This is the floor plate of a robot vacuum's charging dock, of which 20,000 are made yearly. Measure from the tower's centre on the floor, x toward the robot. The tower is a hollow slot shape, 132 x 49 mm outside with 2 mm walls, and has screw bosses ending 63.5 mm up at y = ±36. At its +y end the wall has an opening 12.4 mm wide, from the plate's top upward, for the supply's socket. A circuit board lies 14 mm up, on screws at (-9, -16), (10, 20) and (-11, 46). Two contact springs, 8 mm wide, are fixed at x = 15 and rise to the robot's pads at x = 85, y = ±33, each pressing with about 0.8 N. They are 0.8 mm thick. Their underside is 4.5 mm above the floor at the screws and, when pressed, 2.3 mm from x = 22 to x = 73; free, they stand 2 mm higher at the pads. Their leads go up to the board at x = 17, y = ±23. The robot's belly is 11 mm up from x = 45. Its caster sweeps 17 mm round x = 79, two skids hang to 4 mm at x = 60, and it may park 8 mm off centre. Floor space is 170 x 170 mm. Mopped floors are wet.

The robot must drive its nose over the plate while its caster stays on the floor. I mould a hollow ABS tray, 135 x 152 mm, with 2 mm walls that thin to 1.6 mm at the front lip. Its top is 8.5 mm above the floor at the tower and slopes to 2.6 mm at the front, which keeps it below the 11 mm belly.

A cut-out 50 mm wide, open to the front from x = 53, lets caster and skids pass. The caster needs 17 + 8 = 25 mm to each side. Slots 10 mm wide are there for the contact springs to rise through, and the springs' screw bosses hang from the roof, off the wet floor. The slots start as far back as x = 50 for the sake of a free spring. At x = 60 the roof's underside is 3.4 mm up and a pressed spring's top 3.1 mm, but a free spring lies about 0.9 mm higher. With slots from there on, it would strike the roof and stand only about 0.9 mm above the pads' level instead of 2 mm. At x = 50 the roof's underside is 4.35 mm up and a free spring's top about 3.7 mm, so it passes under with about 0.6 mm to spare.

A rib 1.5 mm high fits inside the tower's wall with 0.15 mm of play and locates it. Two hollow posts reach up to the tower's bosses, so its screws go in from below. Three small bosses carry the board, and four seats take rubber feet.

The model, in CadQuery:

```python
"""Dock base. Here the tower's centre lies at x = -197, so add 197 to x for the brief's measure; y and z are the same."""

import math
import cadquery as cq

LEFT, RIGHT = -1, 1
SIDES = (LEFT, RIGHT)
WALL = 2
DRAFT = 0.6
PILOT_S = 1.7
CLEAR_L = 3.2
WELL_BORE = 7.4
PAD_Y = 33
DOCK_X, DOCK_HALF, DOCK_Z, DOCK_TOP, DOCK_LIP = (-227, -92), 76, 1, 8.5, 2.6
TOWER_X = -197
TOWER_L = 132
TOWER_W = 49
TOWER_TOP = 76.5
TOWER_POSTS = [(TOWER_X, s * 36) for s in SIDES]
DOCK_BOARD_Z, DOCK_BOARD_SCREWS = 14, [(TOWER_X - 9, -16), (TOWER_X + 10, 20), (TOWER_X - 11, 46)]
CONTACT_ROOT = -182
CONTACT_SEAT = 4.5
CONTACT_T = 0.8
CONTACT_W = 8
CONTACT_LEAD = (CONTACT_ROOT + 2, PAD_Y - 10)
DOCK_FEET = [(x, s * y) for x, y in ((-212, 52), (-112, 62)) for s in SIDES]


def both(points):
    return [(x, s * y) for x, y in points for s in SIDES]


def discs(points, d, z0, z1, angle=DRAFT):
    """Round posts from z0 to z1; their sides lean in toward z1 by the draft."""
    return cq.Workplane(origin=(0, 0, z0)).pushPoints(points).circle(d / 2).extrude(z1 - z0, taper=angle)


def pilots(points, d, z0, z1):
    """Pilot holes for thread-forming screws, with a lead-in at z0."""
    lead = z0 + math.copysign(0.4, z1 - z0)
    profile = [(0, z0), (d / 2 + 0.3, z0), (d / 2 + 0.04, lead), (leaning(d / 2 + 0.04, 0, abs(z1 - z0)), z1), (0, z1)]
    hole = cq.Workplane("XZ").polyline(profile).close().revolve(360, (0, 0), (0, 1)).val()
    return cq.Workplane().pushPoints(points).eachpoint(lambda loc: hole.moved(loc))


def leaning(r, z0, z):
    """The radius at height z of a drafted wall that has radius r at z0 and narrows upward."""
    return r - (z - z0) * math.tan(math.radians(DRAFT))


def dock_plan(inset, z0, z1, angle):
    (x0, x1), half = DOCK_X, DOCK_HALF - inset
    plan = (
        cq.Sketch()
        .rect(x1 - x0 - 2 * inset, 2 * half)
        .vertices("<X")
        .fillet(31 - inset)
        .reset()
        .vertices(">X")
        .fillet(16 - inset)
        .reset()
    )
    return cq.Workplane(origin=((x0 + x1) / 2, 0, z0)).placeSketch(plan).extrude(z1 - z0, taper=angle)


def dock_side(drop):
    knee = TOWER_X + TOWER_W / 2 + 2
    return (
        cq.Workplane("XZ")
        .polyline([(-240, 0), (-80, 0), (-80, DOCK_LIP - drop), (DOCK_X[1] - 14, DOCK_LIP - drop), (knee, DOCK_TOP - drop), (-240, DOCK_TOP - drop)])
        .close()
        .extrude(80, both=True)
    )


room = (
    dock_plan(WALL, DOCK_Z, 4, DRAFT)
    .union(dock_plan(WALL + 0.1, 4, DOCK_TOP - WALL, 50))
    .intersect(dock_side(WALL))
)
base = (
    dock_plan(0, DOCK_Z, 4.6, 2)
    .union(dock_plan(0.13, 4.6, DOCK_TOP, 50))
    .intersect(dock_side(0))
    .cut(room)
)

# feet
foot_top = DOCK_TOP - WALL + 0.1
foot_rings = discs(DOCK_FEET[:2], 9.6, foot_top, DOCK_Z).cut(discs(DOCK_FEET[:2], 6.4, foot_top, DOCK_Z, -DRAFT))
base = base.union(foot_rings).union(discs(DOCK_FEET[2:], 9.6, DOCK_Z, DOCK_Z + 1.8, 0))

# rim that locates the tower
rim = (
    cq.Workplane(origin=(TOWER_X, 0, DOCK_TOP))
    .slot2D(TOWER_L - 4.3, TOWER_W - 4.3, 90)
    .slot2D(TOWER_L - 7, TOWER_W - 7, 90)
    .extrude(1.5)
    .cut(cq.Workplane(origin=(TOWER_X, 62, DOCK_TOP)).box(16, 12, 10))
)
base = base.union(rim)

# hollow posts with a screw seat under their top
well_z, well_top = DOCK_TOP - WALL, TOWER_TOP - 13
base = (
    base.union(discs(TOWER_POSTS, 10.6, well_z, well_top))
    .cut(discs(TOWER_POSTS, WELL_BORE, well_z, well_top - 2.2))
    .cut(discs(TOWER_POSTS, CLEAR_L, well_top - 3, well_top, 0))
)

# board posts
base = base.union(discs(DOCK_BOARD_SCREWS, 5, DOCK_TOP, DOCK_BOARD_Z)).cut(
    pilots(DOCK_BOARD_SCREWS, PILOT_S, DOCK_BOARD_Z, DOCK_TOP - 1)
)

# contact posts
contacts = both([(CONTACT_ROOT, PAD_Y)])
base = (
    base.union(discs(contacts, 5, DOCK_TOP - 1, CONTACT_SEAT + CONTACT_T))
    .union(discs(contacts, 5, DOCK_TOP - 1, DOCK_TOP + 4))
    .cut(pilots(contacts, PILOT_S, CONTACT_SEAT + CONTACT_T, DOCK_TOP + 4))
)

# openings in the roof
notch = cq.Workplane(origin=(-112, 0, 0)).box(64, 50, DOCK_TOP, centered=(True, True, False)).edges("|Z").fillet(8)
base = base.cut(notch)
for s in SIDES:
    # the slots reach back to where a free spring clears the roof
    slot = (
        cq.Workplane(origin=(-123, s * PAD_Y, 0))
        .box(48, CONTACT_W + 2, DOCK_TOP, centered=(True, True, False))
        .edges("|Z")
        .fillet(1)
    )
    base = base.cut(slot)
base = base.cut(discs(both([CONTACT_LEAD]), 3, 0, DOCK_TOP, 0))

result = base
```
